- The last gear of a boring mill's low range. It drives the spindle through friction, and must slip at about 3,000 N m.
- Pinion: 19 teeth, module 4, 20°, 40 mm wide, 208 mm from the spindle's axis. It slides into mesh from the front, with the spindle standing; the rear ends of its teeth are pointed to a 0.4 mm ridge at 110°.
- Along the axis, from the meshed pinion's front end: a 300 mm flange at 0 to 14, a friction lining at 14 to 17, a second lining at 31 to 34, then a 300 mm pressure ring.
- The linings measure 300 x 180 mm and are pressed together with 120 kN, oiled, friction about 0.1.
- Between them the gear is centred on a turned drum of 180 mm.
- Turns at up to 200 rpm under load, 1,200 idle. Oil spray. 20 a year.

Centre distance and pinion give the teeth: 2 x 208 / 4 - 19 = 85. At 3,000 N m they carry 3,000 / 0.17 = 17.6 kN, so the gear is 20MnCr5, hobbed and case hardened, as wide as the pinion.

The friction parts must sit inside the gear, or the drive would grow longer. I turn a 302 mm recess into each face and leave a web 14 mm thick, which exactly fills the space between the linings. Under the tooth roots 14 mm of rim remain.

Both faces of the web work: 2 x 0.1 x 120,000 x 0.1225 = 2,940 N m. The pressure is 120,000 / 45,200 = 2.7 N/mm².

The web's bore is ground to 180.05, so the gear stays central and can still turn as it slips.

The front ends of the teeth are pointed to a 0.4 mm ridge at 110°. The pinion then glides into a gap instead of stopping tooth on tooth. A ring as blank saves turning away the middle.

The part in CadQuery (millimetres):

```python
"""Bull gear. Its web is clamped between the linings of the slip clutch.

z = 0 is the rear face. The front, from which SLIP_WEB_Z is measured, lies at z = 40.
"""

import math
import cadquery as cq

PLAY = 0.05  # ways and running fits
BACKLASH = 0.12
SLIP_D = 300
SLIP_HUB_D = 180
SLIP_WEB_Z = (17, 31)
FINAL_PAIRS = [(19, 85), (60, 44)]
FINAL_MODULE = 4
FINAL_W = 40
TOOTH_RIDGE, TOOTH_ROOF = 0.4, 110  # the ends of teeth that slide into mesh are pointed: the width of the ridge, and the angle over it


def at_angle(radius, angle):
    return (radius * math.cos(math.radians(angle)), radius * math.sin(math.radians(angle)))


def involute(base, r):
    angle = math.acos(min(1, base / r))
    return math.tan(angle) - angle


def teeth(module, count, backlash=BACKLASH):
    """The outline of a 20 degree involute gear. A flank lies on x, so two gears mesh when their x point at each other."""
    pitch = module * count / 2
    base = pitch * math.cos(math.radians(20))
    tip, root = pitch + module, pitch - 1.25 * module

    def point(r, tooth, flank):
        half = (math.pi * module / 2 - backlash) / (2 * pitch) + involute(base, pitch) - involute(base, r)
        return at_angle(r, (tooth + 0.25) * 360 / count + flank * math.degrees(half))

    middle = root + (tip - root) * 0.5 ** 1.3
    profile = cq.Workplane("XY").moveTo(*point(root, 0, -1))
    for tooth in range(count):
        if tooth:
            profile = profile.lineTo(*point(root, tooth, -1))
        profile = (
            profile.threePointArc(point(middle, tooth, -1), point(tip, tooth, -1))
            .lineTo(*point(tip, tooth, 1))
            .threePointArc(point(middle, tooth, 1), point(root, tooth, 1))
        )
    return profile.close()


def pointed_rim(module, count, width):
    """A spur rim on z = 0 whose teeth are pointed at the upper end."""
    pitch, slope = module * count / 2, 1 / math.tan(math.radians(TOOTH_ROOF / 2))

    def vee(out):
        half = (pitch + out) * math.tan(math.pi / count) - TOOTH_RIDGE / 2
        points = [(out, -half, width), (out, half, width), (out, 0, width - half * slope)]
        return cq.Wire.makePolygon([cq.Vector(*p) for p in points], close=True)

    notch = cq.Solid.makeLoft([vee(-1.15 * module), vee(1.15 * module)], True)
    notches = (
        cq.Workplane("XY")
        .polarArray(pitch, 0.75 * 360 / count, 360, count)
        .eachpoint(lambda loc: notch.moved(loc))
    )
    return teeth(module, count).extrude(width).cut(notches)


lower_recess = cq.Workplane("XY").circle((SLIP_D + 2) / 2).extrude(FINAL_W - SLIP_WEB_Z[1])
upper_recess = (
    cq.Workplane("XY", origin=(0, 0, FINAL_W - SLIP_WEB_Z[0]))
    .circle((SLIP_D + 2) / 2)
    .extrude(SLIP_WEB_Z[0])
)
bore = cq.Workplane("XY").circle((SLIP_HUB_D + PLAY) / 2).extrude(FINAL_W)

gear = (
    pointed_rim(FINAL_MODULE, FINAL_PAIRS[0][1], FINAL_W)
    .cut(lower_recess)
    .cut(upper_recess)
    .cut(bore)
)

result = gear
```
